Two camera housings on a patrol robot are each closed at front and back, and all four joints use this seal.

The housing's end is an aluminium ring, 74 mm inside and 82 outside. Three screw holes lie on a 73 mm circle, 120 degrees apart: two in bosses that reach in to 32 mm from the centre, one in a thick cheek. The closing part is flat, and at the front it bears only from 65.4 mm diameter outward. M3 screws pass through the joint into these holes. Keep the middle 50 mm open for the lens and leads.

The joint stands in sun, rain and frost for years and is opened now and then for repair. Nothing moves in it. 400 a year.

Sun and frost point to EPDM, and a static joint between flat faces needs no more than a ring cut from 1 mm sheet. No mould is called for.

The outside follows the housing at 82 mm. The bore is 62 mm, a little smaller than the circle that the bosses reach in to, so the rubber covers both bosses completely and seals round every screw as well. The three holes are 3.4 mm, which leaves 2.8 mm of rubber outside them and 3.8 inside.

I count on 0.8 mm when it is tightened, a squeeze of a fifth. The screws are 63 mm apart, and a harder squeeze would only bow the closing part between them. Being symmetrical, the ring can't go in the wrong way up at a repair.

CAD program (OpenSCAD, mm):

```openscad
// Pod gasket.

$fn = 96;

GASKET_T = 1;
POD_R = 41;
PORT_R = 36.5;
BORE_D = 62;
CLEAR_M3 = 3.4;
eps = 0.01;

difference() {
    cylinder(r = POD_R, h = GASKET_T, $fn = 256);

    translate([0, 0, -eps])
        cylinder(d = BORE_D, h = GASKET_T + 2 * eps, $fn = 256);

    for (k = [0 : 2])
        rotate([0, 0, 360 * k / 3])
            translate([PORT_R, 0, -eps])
                cylinder(d = CLEAR_M3, h = GASKET_T + 2 * eps);
}
```
